One pin carries the tilting phone holder of a dock and holds its notched ring still. It must go in with a single press stroke from the left, after everything else is in line.

Positions are from the holder's middle, right positive:
- Steel bracket ears, 0.91 mm thick, inner faces at ±25.4. Left hole 3.7 mm; right hole 2.75, in which the pin must hold fast.
- Sliding cam, 5.6 to 11.4, bore 3.75. It slides up to 0.5 mm to the left.
- Notched ring, 11.4 to 15.9, bore 3.15, also held fast.
- Cradle and flap turn on the pin: bores 3.75 left of the cam, 3.35 right of the ring.
- Covers leave room from −26.5 to 27.2.

Pushing the holder over a notch puts about 120 N mm from the ring into the right ear. Indoors, handled daily. 50,000 a year.

A plain pin would scrape its grip through every bore on the way in. So it steps down to the right: 3.6 mm to just short of the ring, 3.1 through the ring and the right-hand bores, and 2.8 in the right ear. Only the knurl inside the ring is rolled up to 3.2. Each knurled length then meets only its own hole, and both seat in the same stroke with 0.05 mm of press.

The neck is thinner than that knurl for a reason. At 3.2 as well, the 9.4 mm of it beyond the ring would be forced through the ring's 3.15 bore ahead of the knurl, and stretch the hole that the knurl should bite into. At 3.1 the neck passes the ring with 0.05 to spare, and has 0.25 of play in the 3.35 bores.

The tight lengths are drawn plain; their knurls are rolled on after heading. A tapered point, 0.6 mm beyond the ear, finds the last hole. The left end is flush with its ear.

The thinnest section carries the notch torque: 16 × 120 / (π × 2.8³) = 28 MPa in shear, which is little for stainless 304. Cold heading from drawn wire forms the steps in two blows without chips, which suits 50,000 a year, and stainless needs no plating where parts turn on it.

The part in CadQuery (millimetres):

```python
"""Hinge pin. One stroke from the left, against an anvil behind the right ear, sets its two knurls in the detent ring and in that ear.

A forked shim of 0.3 lies between the right knuckle and the flap's hub during the stroke, and is then drawn out: it leaves the flap its end play."""

import cadquery as cq

bracket_t = 0.91
ear_x = 25.4
pin_d, pin_neck, pin_tip, pin_proud = 3.6, 3.1, 2.8, 0.6  # it steps down to the right, so that each knurl meets only its own hole
pin_x = ear_x + bracket_t
notch_x = 11.4
knurl_d, knurl_x = 3.2, (notch_x + 0.3, notch_x + 3.9)  # inside the ring; the neck goes ahead of it through the ring's 3.15 bore without touching

pin_profile = (  # along the pin, and radius
    (-pin_x, 0), (-pin_x, pin_d / 2 - 0.15), (0.15 - pin_x, pin_d / 2), (notch_x - 0.5, pin_d / 2), (notch_x - 0.1, pin_neck / 2),
    (knurl_x[0], pin_neck / 2), (knurl_x[0] + 0.1, knurl_d / 2), (knurl_x[1] - 0.1, knurl_d / 2), (knurl_x[1], pin_neck / 2), (ear_x - 0.1, pin_neck / 2), (ear_x, pin_tip / 2),
    (pin_x + 0.05, pin_tip / 2), (pin_x + pin_proud, pin_tip / 2 - 0.4), (pin_x + pin_proud, 0))

result = cq.Workplane("XY").polyline(pin_profile).close().revolve(360, (0, 0, 0), (1, 0, 0))
```
